Two parallel sheet walls of a chain drive each carry one bearing of the same axles. Something must hold them apart and bring their bores into line each time the drive is assembled.

- Gap between the walls: 57.5 mm.
- One wall is 5 mm thick, the other 2.5. Each has a bored 10 mm hole at the same place, on a common axis.
- An M6 x 16 screw with a 3 mm washer comes through each wall from outside and must clamp it.
- The bearing bores are finished in the same set-up as these holes, so play there becomes misalignment of the axle.
- Oily, damp surroundings; the joint is undone for service.
- Two a side, 80 a year.

A screw in a clearance hole can't line anything up, so the post itself does the locating. Each end has a turned 9.98 mm spigot for the 10 mm hole, with a small lead-in so the wall slides on.

The spigots are 2.2 mm long, less than the thinner wall's 2.5. The washer therefore lands on the wall and pulls it against the shoulder, not on the spigot. The 16 mm body gives a 3 mm shoulder all round and is 57.5 mm long.

M6 threads run 16 mm deep from each end; through the thin wall the screw reaches 12.7. I turn it from 6061 bright bar, where spigots and shoulders come easily to size.

CAD program (build123d, mm):

```python
"""Pilot post."""

from build123d import *

BODY_W = 340
SHEET = 2.5
BODY_X = BODY_W / 2
WALL_X = BODY_X - SHEET
INNER_X = 105
INNER_T = 5
BAY_X = INNER_X + INNER_T
POST_D = 16
POST_THREAD_DEPTH = 16
POST_PILOT_D = 10
POST_PILOT_L = 2.2
SLIP_FIT = 0.02
LEAD_IN = 0.5
LEFT, RIGHT, REAR, FRONT, UP, DOWN = (Vector(v) for v in ((1, 0, 0), (-1, 0, 0), (0, 1, 0), (0, -1, 0), (0, 0, 1), (0, 0, -1)))


def level(z):
    return Plane.XY.offset(z)


def rounds(plane, spots, d, length, mode=Mode.ADD):
    """Round bosses on a plane of the piece that is being built."""
    with BuildSketch(plane) as sketch:
        with Locations(*spots):
            Circle(d / 2)
    extrude(sketch.sketch, amount=length, mode=mode)


def holes(plane, spots, d, depth):
    rounds(plane, spots, d, depth, Mode.SUBTRACT)


def outline(plane, corners):
    """A polygon; a corner with a third number is rounded by that radius."""
    with BuildSketch(plane) as sketch:
        with BuildLine():
            Polyline(*(c[:2] for c in corners), close=True)
        make_face()
        for u, v, r in (c for c in corners if len(c) == 3):
            fillet(sketch.vertices().sort_by_distance((u, v, 0))[0], r)
    return sketch.sketch


def turned(corners, mode=Mode.ADD):
    """Revolves a section of (r, z) corners about z."""
    revolve(outline(Plane.XZ, corners), Axis.Z, mode=mode)


def tapped(plane, spots, d, pitch, depth):
    """Blind threads that go down from a plane, each with its core hole three pitches deeper."""
    holes(plane, spots, d, -depth)
    holes(plane, spots, d - pitch, -depth - 3 * pitch)


POST_L = WALL_X - BAY_X


def post_side(pilot=0):
    """A post's outline, with a spigot of that length on each end."""
    r, spigot = POST_D / 2, (POST_PILOT_D - SLIP_FIT) / 2
    end = [(spigot - LEAD_IN, -pilot), (spigot, LEAD_IN - pilot), (spigot, 0)] * bool(pilot) + [(r - LEAD_IN, 0), (r, LEAD_IN)]
    return [*end, *((u, POST_L - z) for u, z in end[::-1])]


pilot = POST_PILOT_L

with BuildPart() as part:
    turned([(0, -pilot), *post_side(pilot), (0, POST_L + pilot)])
    tapped(level(POST_L + pilot), [(0, 0)], 6, 1, POST_THREAD_DEPTH)
    tapped(Plane(z_dir=DOWN, origin=(0, 0, -pilot)), [(0, 0)], 6, 1, POST_THREAD_DEPTH)

result = part.part
```
